- Carries 28 infrared sensors behind slots in a robot's skirt. Datum: pan axis, floor; nose to −y.
- Deck top: z 317. Its M5 screws are at (±28, −346), (±28, −314), (±154, 182), (±182, 134), (±182, 198), (±210, 150).
- Slots: z 346, on each side 27, 85, 149 and on by 64 to 597 mm along the skirt from the nose, and 45, 135, 215, 275 from mid-back.
- Skirt outside: arcs of radius 95 round (0, −330) and (±182, 166) at z 306, of 60 round (0, −302) and (±160, 100) at z 551; sides 845 and 900, back 2,500 and 1,500.
- Sensor: 19 wide, 13.5 deep, 30 high, 5 g; M3 screw 18.5 above its middle. Its top must clear the leaning skirt, 4 mm thick.
- Keep free: x ±150 for y −30 to 90; 66 mm circles at (±90, −150); for the power parts on the deck, x ±75 for y −222 to −30 and x ±35 for y −254 to −222.
- 100 a year.

Twenty-eight separate brackets would each need aligning. One sheet with a tab for every sensor places them all from the laser's accuracy, so I cut a flat ring and bend the tabs up.

The sheet is 3 mm 5052, which bends without cracking at an inside radius of 3 mm and holds six turns of an M3 thread. A 5 g sensor needs no more than one screw. Each tab is 20 mm wide, just over the sensor, and rises 53.5 mm from the deck, 6 mm past the screw.

Each tab stands square to its slot. It is set inward by the skirt's wall, the sensor's depth and 3 mm, and further where the skirt leans in, so the sensor's top edge clears it.

The ring lies on the deck and shares the deck's twelve screws. The edge stays over 9 mm from every screw's middle, so the 14 mm land drawn round each lies within the sheet and adds no metal. The middle is cut out for the column, the cable holes and the power parts.

CAD program (CadQuery, mm):

```python
"""Sensor ring."""

import math
import cadquery as cq

BALL_R = 76
FRONT_Y, REAR_Y, TRACK = -330, 166, 182  # ball centres; TRACK is half the rear spacing
WALL = 4
CORNER_R, SIDE_R, BACK_R = 95, 845, 2500  # the base is a triangle of arcs round the balls
SHOULDER = dict(front=-302, rear=100, track=160, corner_r=60, side_r=900, back_r=1500)  # the skirt's top edge
SKIRT_Z = 306
WAIST_Z = 551
SKIRT_SLOT_Z = 346
SKIRT_SLOTS = [27, *(85 + 64 * k for k in range(9))]  # along the skirt from the nose
SKIRT_REAR_SLOTS = [45, 135, 215, 275]  # along the cover from the middle of the back and round its corners
HAT_TOP = 231
HAT_SCREWS = [(x, y) for x in (-28, 28) for y in (-16, 16)]
PAD_T = 4
DECK_Z = BALL_R + HAT_TOP + PAD_T
DECK_T = 6
DECK_TOP = DECK_Z + DECK_T
RING_T, TAB_W, TAB_ROOT, SCREW_LAND, RING_OPENING = 3, 20, 10, 7, [(50, -262, 20), (118, -180, 40), (166, -50, 40), (166, 104, 14), (104, 112, 14), (90, 165, 20)]
SENSOR_D, SENSOR_H, SENSOR_EAR = 13.5, 30, 18.5
CLEARANCE = {3: 3.4, 4: 4.5, 5: 5.5, 6: 6.6}


def mirrored(half):
    return [*half, *((-c[0], *c[1:]) for c in half[::-1] if c[0])]


def polar(r, angle, z=0):
    return cq.Vector(r * math.cos(math.radians(angle)), r * math.sin(math.radians(angle)), z)


def triangle(front, rear, track, corner_r, side_r, back_r):
    """Six tangent arcs, anticlockwise from the nose: (centre, radius, first angle, sweep)."""
    hubs, circles = [cq.Vector(0, front, 0), cq.Vector(track, rear, 0), cq.Vector(-track, rear, 0)], []
    for p, q, r in zip(hubs, [*hubs[1:], hubs[0]], (side_r, back_r, side_r)):
        u = (q - p).normalized()
        circles += [(p, corner_r), ((p + q) * 0.5 + cq.Vector(-u.y, u.x, 0) * math.sqrt((r - corner_r) ** 2 - (q - p).Length ** 2 / 4), r)]
    ways = [(p - q) * (1 if rq > rp else -1) for (p, rp), (q, rq) in zip(circles, [*circles[1:], circles[0]])]
    ends = [math.degrees(math.atan2(v.y, v.x)) for v in ways]
    return [(p, r, ends[k - 1], (ends[k] - ends[k - 1]) % 360) for k, (p, r) in enumerate(circles)]


BASE_ARCS, SHOULDER_ARCS = triangle(FRONT_Y, REAR_Y, TRACK, CORNER_R, SIDE_R, BACK_R), triangle(**SHOULDER)


def station(path, along):
    """The point that lies so far along a line of points, and the line's angle there."""
    for p, q in zip(path, path[1:]):
        if along <= (q - p).Length:
            return p + (q - p).normalized() * along, math.degrees(math.atan2(q.y - p.y, q.x - p.x))
        along -= (q - p).Length


def both_sides(p, angle):
    """The place on the line and its mirror image, with their y pointing inward."""
    return [cq.Location((p.x, p.y, p.z), (0, 0, angle)), cq.Location((-p.x, p.y, p.z), (0, 0, -angle))]


def skirt_line(z):
    """The right half of the skirt at that height, from the nose to the middle of the back."""
    up, spans = (z - SKIRT_Z) / (WAIST_Z - SKIRT_Z), [(0.5, 1), (0, 1), (0, 1), (0, 0.5)]
    at = lambda arc, f: arc[0] + polar(arc[1], arc[2] + arc[3] * f, z)
    return [at(low, f) * (1 - up) + at(high, f) * up for low, high, (a, b) in zip(BASE_ARCS, SHOULDER_ARCS, spans) for f in (a + (b - a) * k / 200 for k in range(200))]


def length(path):
    return sum((q - p).Length for p, q in zip(path, path[1:]))


def slot_places(path, front, rear):
    return [p for along in (*front, *(length(path) - s for s in rear)) for p in both_sides(*station(path, along))]


def spot(place, x=0, y=0, z=0):
    return cq.Vector(*(place * cq.Location((x, y, z))).toTuple()[0])


def sensor_places(slots, higher):
    """Each sensor's back, set in from its slot so that its top edge clears the leaning wall."""
    out, line = [], [*higher, *(cq.Vector(-p.x, p.y, p.z) for p in higher)]
    for place in slots:
        position = spot(place)
        inward = spot(place, 0, 1) - position
        lean = min((p - position).dot(inward) for p in line)
        out.append(place * cq.Location((0, max(lean, 0) + WALL + SENSOR_D + 3, 0)))
    return out


SKIRT_SLOT_PLACES = slot_places(skirt_line(SKIRT_SLOT_Z), SKIRT_SLOTS, SKIRT_REAR_SLOTS)
SKIRT_SENSORS = sensor_places(SKIRT_SLOT_PLACES, skirt_line(SKIRT_SLOT_Z + SENSOR_H / 2))
DRIVES = [cq.Location((x, y, BALL_R), (0, 0, a)) for x, y, a in ((0, FRONT_Y, 0), (TRACK, REAR_Y, 120), (-TRACK, REAR_Y, -120))]
DECK_SCREWS = [spot(d, x, y) for d in DRIVES for x, y in HAT_SCREWS]

screws = [(p.x, p.y) for p in DECK_SCREWS]
ear_z = SKIRT_SLOT_Z - DECK_TOP + SENSOR_EAR
rise = ear_z + 6
rim = [spot(s, x, TAB_ROOT) for s in SKIRT_SENSORS for x in (-TAB_W / 2, TAB_W / 2)]
rim = [(p.x, p.y) for p in sorted(rim, key=lambda p: math.atan2(p.y, p.x))]

# bent tab with an M3 hole for the sensor's ear; threads are plain, at their major diameter
tab = (
    cq.Workplane("YZ", origin=(-TAB_W / 2, 0, 0))
    .moveTo(0, rise)
    .lineTo(0, 2 * RING_T)
    .tangentArcPoint((2 * RING_T, 0), relative=False)
    .lineTo(TAB_ROOT + 1, 0)
    .lineTo(TAB_ROOT + 1, RING_T)
    .lineTo(2 * RING_T, RING_T)
    .tangentArcPoint((RING_T, 2 * RING_T), relative=False)
    .lineTo(RING_T, rise)
    .close()
    .extrude(TAB_W)
    .faces("<Y")
    .workplane(origin=(0, 0, ear_z))
    .hole(3)
)

corners = mirrored(RING_OPENING)
opening = (
    cq.Workplane("XY", origin=(0, 0, DECK_TOP))
    .polyline([(x, y) for x, y, r in corners])
    .close()
    .extrude(RING_T)
)
for x, y, r in corners:
    opening = opening.edges(cq.selectors.NearestToPointSelector((x, y, DECK_TOP + RING_T / 2))).fillet(r)

lands = cq.Workplane("XY", origin=(0, 0, DECK_TOP)).pushPoints(screws).circle(SCREW_LAND).extrude(RING_T)
screw_holes = cq.Workplane("XY", origin=(0, 0, DECK_TOP)).pushPoints(screws).circle(CLEARANCE[5] / 2).extrude(RING_T)

tray = (
    cq.Workplane("XY", origin=(0, 0, DECK_TOP))
    .polyline(rim)
    .close()
    .extrude(RING_T)
    .cut(opening)
    .union(lands)
    .cut(screw_holes)
)
for s in SKIRT_SENSORS:
    tray = tray.union(cq.Workplane(obj=tab.val().moved(s * cq.Location((0, 0, DECK_TOP - SKIRT_SLOT_Z)))))

result = tray
```
